Wooden game pieces, 22 to 29 mm wide at the foot with flanks leaning in 8 degrees, are centred by two opposed jaws; this is the body that brings a rubber pad to the flank. Heights count from the surface on which the piece stands, distances from the centre line. The jaw's post offers a flat face, 8 mm wide, at 36 mm when open, with M3 clearance holes at 6.5 and 15.5 mm, and travels 8 mm inwards. The pad is 2.5 mm thick, 15.3 x 6.3 mm with round ends, and must be replaceable. Guide plates stand 10.4 mm apart on either side, and the jaw may be set 1.5 mm lower. A 29 mm piece must enter from above with 1 mm to spare each side. The cheek bears 24 N; four are made a year.

I mill it from acetal, which is gentler on the wood than metal if a piece brushes past the pad. It is 8 mm wide, 1.2 mm clear of each guide plate, and 18 mm tall. Its foot is 2 mm above the standing surface, so 0.5 mm is left at the lowest setting.

The front leans 8 degrees, so the pad lies flat on the flank. The top is 19.5 mm long. With the pad 1 mm proud, its upper end is 15.7 mm from the centre, and half of a 29 mm piece passes with 1.2 mm. The narrowest piece is met after 7.3 of the 8 mm.

Glue holds badly on acetal, so the pad is pressed into a pocket 1.5 mm deep whose walls are undercut to 82 degrees. A round entry at its lower end admits the dovetail cutter. Two M3 threads, 8.5 mm deep, face the post.

The model, in build123d:

```python
"""Cheek. It lies on its side, with up along +y; the face on the post is x = 0, and the foot is y = 0, 2 mm above the standing surface.

With the jaw open, the centre line is at x = -36."""

import math
from build123d import *

PITCH = {2.5: 0.45, 3: 0.5, 4: 0.7, 5: 0.8, 6: 1, 8: 1.25}  # ISO metric coarse
TAP_DRILL = {3: 2.5, 4: 3.3, 5: 4.2, 8: 6.8}
RUN_OUT = 2  # pitches of drilled hole below a blind thread
POINT = 140  # drill point
CHEEK_H = 18
CHEEK_W = 8
CHEEK_L = 19.5
CHEEK_LEAN = 8  # the flank of a shogi piece
CHEEK_SCREWS, CHEEK_THREAD = (4.5, 13.5), 8.5
PAD = (15, 6)
PAD_DOWN = 8.7
PAD_SUNK = 1.5
DOVETAIL = 82
DOVETAIL_ENTRY = 6.1
HANG = (Align.CENTER, Align.CENTER, Align.MAX)


def point_length(d):
    return d / 2 / math.tan(math.radians(POINT / 2))


def sink(d, depth):
    """A flat-bottomed hole at the current locations."""
    Cylinder(d / 2, depth, align=HANG, mode=Mode.SUBTRACT)


def drilled(d, depth):
    """A blind hole that ends in the drill's point."""
    sink(d, depth)
    with Locations((0, 0, -depth)):
        Cone(d / 20, d / 2, 0.9 * point_length(d), align=HANG, mode=Mode.SUBTRACT)


def tapped(d, depth):
    """A blind thread with its run-out."""
    drilled(TAP_DRILL[d], depth + RUN_OUT * PITCH[d])
    sink(d, depth)


def face_at(origin, normal):
    return Plane(origin, z_dir=normal).location


def cheek_outline():
    return [(0, 0), (0, CHEEK_H), (-CHEEK_L, CHEEK_H), (-CHEEK_L + CHEEK_H * math.tan(math.radians(CHEEK_LEAN)), 0)]


PAD_SEAT = Pos(-CHEEK_L, CHEEK_H) * Rot(0, 0, CHEEK_LEAN) * Plane((0, -PAD_DOWN, 0), x_dir=(0, 1, 0), z_dir=(-1, 0, 0)).location  # on the leaning face

with BuildPart() as cheek:
    with BuildSketch():
        Polygon(*cheek_outline(), align=None)
    extrude(amount=CHEEK_W / 2, both=True)
    with Locations(*[face_at((0, y, 0), (1, 0, 0)) for y in CHEEK_SCREWS]):
        tapped(3, CHEEK_THREAD)
    with BuildSketch(PAD_SEAT * Pos(0, 0, -PAD_SUNK)):
        SlotOverall(*PAD)
    extrude(amount=PAD_SUNK + 0.1, taper=90 - DOVETAIL, mode=Mode.SUBTRACT)
    with Locations(PAD_SEAT * Pos((PAD[1] - PAD[0]) / 2, 0, 0)):  # the dovetail cutter goes in here
        sink(DOVETAIL_ENTRY, PAD_SUNK)

result = cheek.part
```
